Please design the piece that joins two AAA cells in series at one end of a keypad's battery bay. Datum: midway between the cells, in the plane of the two flat pads behind the piece; heights are from the keypad's back. Each pad is 2 mm wide, centred behind a cell, and reaches up to the slot's mouth.

The cell axes are 5.75 mm either side, at height 10.4. One cell presents its plus nub, at least 0.8 mm proud. The other presents its minus end, through a coil spring of 4.5 mm bore that is soldered to this piece. The plastic slot is 20.9 mm wide, with a step at height 6.5 and its mouth at 13; its thickness will follow yours. Lips in front cover 1.3 mm at each end and 4.7 mm in the middle. Their faces stand 1.4 mm off the pads, and a reversed cell resting on them must not make contact.

Each cell pushes with about 5 N; the current stays under 60 mA. It must stay put when the cells are out. Damp outdoor air, -20 to 60 °C. We need 300,000 a year.

A flat plate with two embossed buttons does the whole job, and a progressive die makes it in one pass. I take 0.3 mm stainless strip, which resists damp, and nickel plate it so that the spring can be soldered.

The buttons stand 0.5 mm high, so their tops are 0.8 mm off the pads. That is 0.6 mm behind the lips: a plus nub reaches in, while the flat end of a reversed cell stops short. Each button is 4.4 mm across at its foot and so centres the 4.5 mm bore of the spring. 

The plate is 20.6 mm wide, with a narrowed foot that finds the slot. A tooth on each edge bites nearly 0.2 mm into the plastic and holds it without glue or a screw. It stands 2 mm out of the slot's mouth, where a tool can push it home.

The part in FreeCAD (millimetres):

```python
"""Bridge contact.

X is the height from the keypad's back, so CELL_Z and TOOTH_Z lie along X.
Y runs along the slot from midway between the cells, and Z from the pads toward the cells.
"""

import math

import FreeCAD as App
import Part
from FreeCAD import Vector

CELL_YS = (15, 26.5)
CELL_Z = 10.4
BAY_Y = sum(CELL_YS) / 2
STRIP = 0.3
PLATE_W = 9.4
PLATE_FOOT = 6.5
PLATE_TOP = 15
BLANK_R = 0.15
BUTTON_D, BUTTON_H, TOOTH_Z, TOOTH_BITE = 3.4, 0.5, 10.5, 0.2


def plate_outline(slot):
    """A plate for a slot of this width: a lead-in at its foot, a tooth on each edge."""
    half = slot / 2 - 0.15
    edge = [(PLATE_FOOT, half - 1), (PLATE_FOOT + 1.5, half), (TOOTH_Z, slot / 2 + TOOTH_BITE), (TOOTH_Z, half), (PLATE_TOP, half)]
    return [(x, -y) for x, y in edge] + edge[::-1]


BRIDGE_BUTTONS = [y - BAY_Y for y in CELL_YS]
BRIDGE_OUTLINE = plate_outline(CELL_YS[1] - CELL_YS[0] + PLATE_W)


def posts(d, z0, z1, draft):
    """A round post or hole of diameter d at z0 for each button, drafted toward z1."""
    height = z1 - z0
    end_r = d / 2 - height * math.tan(math.radians(draft))
    return [Part.makeCone(d / 2, end_r, height, Vector(CELL_Z, y, z0)) for y in BRIDGE_BUTTONS]


points = [Vector(x, y, 0) for x, y in BRIDGE_OUTLINE]
blank = Part.Face(Part.makePolygon(points + points[:1])).extrude(Vector(0, 0, STRIP))
corners = [e for e in blank.Edges if abs(e.Vertexes[0].Z - e.Vertexes[1].Z) > STRIP / 2]
blank = blank.makeFillet(BLANK_R, corners)

result = (
    blank
    .fuse(posts(BUTTON_D + 2 * BUTTON_H, STRIP, STRIP + BUTTON_H, 45))
    .cut(posts(BUTTON_D + 2 * BUTTON_H, 0, BUTTON_H, 45))
    .removeSplitter()
)
Part.show(result)
```
